The lower body of our shop robot needs one white cover. Measure from the floor and the robot's middle. It stands above a 522 x 532 mm light band whose top is at 288.5 mm, and rests on a shelf at 629 mm with M4 threads 194 mm aside and 209 mm fore and aft. The hood above starts at 637 mm.

A mast, 230 mm deep, fills the middle of the left side over the full height. Floor sensors look out below 594 mm: at the front 18 mm left of centre, 38 x 28 mm, and at the rear 100 mm left, 38 x 60 mm. Two fans with 114 mm openings blow out at the rear through a duct centred 70 mm right of the middle; the openings lie between 331 and 577 mm high. Other sensors, up to 96 mm wide, dip to the shelf 212 to 236 mm ahead of and behind the middle. The cover carries no load but knocks. 150 a year, no large mould.

One vacuum-formed piece in ABS, 3 mm thick once formed, gives a seamless body from a cheap tool. The sheet must start at about 10 mm, as a footprint of 275,000 mm² is stretched over 936,000 mm² of tool; a 3 mm sheet would end near 0.9 mm. The walls lean in on average 5° at the sides and 3.5° at the ends, so it draws off upward. The top turns in as a flange that lies on the shelf and takes four M4 screws near its corners. A 414 x 448 mm mouth leaves the rest of the shelf free, and two 120 mm notches let the low sensors pass.

The left side is cut away 232 mm wide over the full height, 1 mm clear of the mast on each side, so the shell can come down past it.

The rear outlet is 17 rows of three slots, each 61 x 7 mm. Together they open about 21,400 mm², more than the fans' 20,400. Slots keep fingers out better than one large window. Cut aslant, each stands 9.5 mm high on the wall, and the 14 mm pitch leaves strips 4.5 mm high and 3 mm thick. With one slot of 200 mm to a row, a push of 10 N would bow a strip by about 5 mm, so two upright bars 8 mm wide divide each row. A strip then gives about 0.5 mm between its bars. The bars are only 3 mm thick and 234 mm long, and give about 1.5 mm more at the middle of the outlet, so the same push bows it by about 2 mm in all.

All wall openings are routed at 44° from above while the shell stands on its rim. Their level edges come out bevelled, which does no harm in a thin wall.

The part in CadQuery (millimetres):

```python
"""Shell."""

import math
import cadquery as cq

LEFT = (1, 0, 0)
FRONT = (0, -1, 0)
REAR = (0, 1, 0)


def cos(degrees):
    return math.cos(math.radians(degrees))


def sin(degrees):
    return math.sin(math.radians(degrees))


CLEAR = {3: 3.4, 4: 4.5, 5: 5.5, 6: 6.6, 8: 9}
CORNER = 55
SEAM_GAP = 1
TRIM = 30  # a forming tool runs on past the trim line
BAND_Z1 = 289
WALL = 3
TRIM_TILT = 44  # openings in the walls are routed from above, so their level edges are bevelled
SHELL_TOP, SHELL_EDGE = 632, 7
SHELL_ROWS = [(BAND_Z1 - TRIM, 522, 532), (430, 498, 517), (SHELL_TOP, 456, 488)]  # height, width, length
SHELL_MOUTH, SHELL_SCREW = (414, 448, 90), (194, 209)  # in its top flange
SHELL_NOTCH, SHELL_NOTCH_Y = (120, 30, 7), 222  # the flange passes the slot sensors
LEDGE_Z = (594, 603, 620)
EYE_TOP, EYE_W = LEDGE_Z[0], 38  # windows of the floor sensors
EYES = {FRONT: (18, 28), REAR: (-100, 60)}  # off centre as seen, and height
VENT_L, VENT_W, VENT_PITCH, VENT_COUNT, VENT_Z = 200, 7, 14, 17, 450  # rear air outlet
VENT_BAR = 8  # two upright bars stiffen the strips between its rows
VENT_SLOT = (VENT_L - 2 * VENT_BAR) / 3
MAST_DEEP = 230
MAST_SLOT = MAST_DEEP + 2 * SEAM_GAP
FRAME_X = -70


def rounded(w, h, r):
    """A rounded rectangle."""
    return cq.Sketch().rect(w, h).vertices().fillet(r)


def shell_skin(side, z):
    """How far the shell's skin stands from the middle at that height."""
    return sum(
        row[2 if side[1] else 1] / 2
        * math.prod((z - other[0]) / (row[0] - other[0]) for other in SHELL_ROWS if other is not row)
        for row in SHELL_ROWS
    )


def shell_body(inset=0):
    bottom = SHELL_ROWS[0][0]
    sections = []
    for z in (bottom, (bottom + SHELL_TOP) / 2, SHELL_TOP):  # evenly spaced, for an even loft
        width, length = 2 * shell_skin(LEFT, z), 2 * shell_skin(REAR, z)
        section = rounded(width - 2 * inset, length - 2 * inset, CORNER - inset)
        sections.append(section.moved(cq.Location(cq.Vector(0, 0, z))))
    body = cq.Workplane("XY").placeSketch(*sections).loft()
    if inset:
        above = cq.Workplane("XY", origin=(0, 0, SHELL_TOP - inset)).box(600, 600, TRIM, centered=(True, True, False))
        body = body.cut(above)
    return body.faces(">Z").edges().fillet(SHELL_EDGE - inset)


def trim_plane(side, z):
    """Square to the router's spindle, while a cover stands on its rim on the angle plate."""
    x, y, _ = side
    out = shell_skin(side, z)
    return cq.Workplane(
        cq.Plane(
            origin=(x * out, y * out, z),
            xDir=(-y, x, 0),
            normal=(x * sin(TRIM_TILT), y * sin(TRIM_TILT), cos(TRIM_TILT)),
        )
    )


seen = sin(TRIM_TILT + 5)  # of a height on the wall


def eye(side):
    x, height = EYES[side]
    high = height / 2 * seen
    corners = [
        (x - EYE_W / 2, high),
        (x + 4 - EYE_W / 2, -high),
        (x + EYE_W / 2 - 4, -high),
        (x + EYE_W / 2, high),
    ]
    window = cq.Sketch().polygon([*corners, corners[0]]).vertices().fillet(4)
    return trim_plane(side, EYE_TOP - height / 2).placeSketch(window).extrude(height // 2 + 6, both=True)


shell = shell_body().cut(shell_body(WALL))
shell = shell.cut(
    cq.Workplane("XY", origin=(0, 0, BAND_Z1 - 2 * TRIM)).box(600, 600, 2 * TRIM, centered=(True, True, False))
)

top = cq.Workplane("XY", origin=(0, 0, SHELL_TOP))
shell = shell.cut(top.placeSketch(rounded(*SHELL_MOUTH)).extrude(10, both=True))
for y in (-SHELL_NOTCH_Y, SHELL_NOTCH_Y):
    notch = cq.Workplane("XY", origin=(0, y, SHELL_TOP)).placeSketch(rounded(*SHELL_NOTCH)).extrude(10, both=True)
    shell = shell.cut(notch)

shell = shell.cut(eye(FRONT)).cut(eye(REAR))

for k in range(VENT_COUNT):
    row = (
        trim_plane(REAR, VENT_Z + VENT_PITCH * (k - (VENT_COUNT - 1) / 2))
        .pushPoints([(-FRAME_X + i * (VENT_SLOT + VENT_BAR), 0) for i in (-1, 0, 1)])
        .slot2D(VENT_SLOT, VENT_W)
        .extrude(10, both=True)
    )
    shell = shell.cut(row)

mast = (
    trim_plane(LEFT, (BAND_Z1 + SHELL_TOP) / 2)
    .placeSketch(rounded(MAST_SLOT, (SHELL_TOP - BAND_Z1) * seen + 2 * TRIM, 8))
    .extrude(150, both=True)
)
shell = shell.cut(mast)

screws = (
    cq.Workplane("XY", origin=(0, 0, SHELL_TOP))
    .rarray(2 * SHELL_SCREW[0], 2 * SHELL_SCREW[1], 2, 2)
    .circle(CLEAR[4] / 2)
    .extrude(-WALL)
)
shell = shell.cut(screws)

result = shell
```
